Design the lid of a button box on a lifting arm's handle. The lid carries three air buttons for one hand, including the emergency stop. The datum is the lid's centre, with x down the handle's slope and y outward.

- The box is 116 × 80 mm, with a 92 × 60 mm window and M4 threads at x = ±51, y = ±28 mm.
- Every button has a 22 mm body and a ring nut, 28 mm across, that must pass the window.
- Grip button: centre at y = 15 mm, since it must stand 120 mm from the handle's middle. A shield 39 mm wide and 35.5 mm long is joined to the lid round it, open outward.
- Park button: rim 29 mm across.
- Emergency stop: mushroom head 40 mm across, struck with the palm.
- No head may touch another or the shield.
- 80 a year, for damp and oily hands.

The layout is a packing problem inside a 92 × 60 mm window. The shielded grip button goes to one end, at (-24, 15). The stop goes to the other, at (31, 13), where its head is free on the side away from the grip button. The park button fits between them on the inner side, at (8, -15).

Stop and park centres are 36.2 mm apart and their radii add up to 34.5 mm, so 1.7 mm remain. The outermost nut still clears the window's edge by 1 mm.

The lid is 112 × 70 mm, which covers the window by 10 mm at the ends and 5 mm at the sides. It is cut from 2 mm S235 sheet, which can be welded to the shield. The laser makes everything in one pass: the outline, four 4.5 mm screw holes and three 22.3 mm button holes. Lid and shield are then painted together.

The part in CadQuery (millimetres):

```python
"""Stop lid."""

import cadquery as cq

M4_CLEAR = 4.5  # ISO metric coarse
PILOT_PLAY = 0.3
POD_LID = (112, 70)
POD_LID_T = 2
POD_SCREWS = (102, 56)
BUTTON_D = 22
BUTTONS = [(-24, 15), (8, -15), (31, 13)]  # down the slope and outward: grip, park, stop. The box on the handle's other side has the same places, mirrored
LID_BUTTONS = [[(x, side * y) for x, y in BUTTONS] for side in (-1, 1)]
buttons = LID_BUTTONS[1]

result = (
    cq.Workplane("XY")
    .box(*POD_LID, POD_LID_T, centered=(True, True, False))
    .edges("|Z")
    .fillet(4)
    .faces(">Z")
    .workplane(origin=(0, 0, 0))
    .rarray(*POD_SCREWS, 2, 2)
    .hole(M4_CLEAR)
    .pushPoints(buttons)
    .hole(BUTTON_D + PILOT_PLAY)  # IEC 60947-5-1, 22 mm
)
```
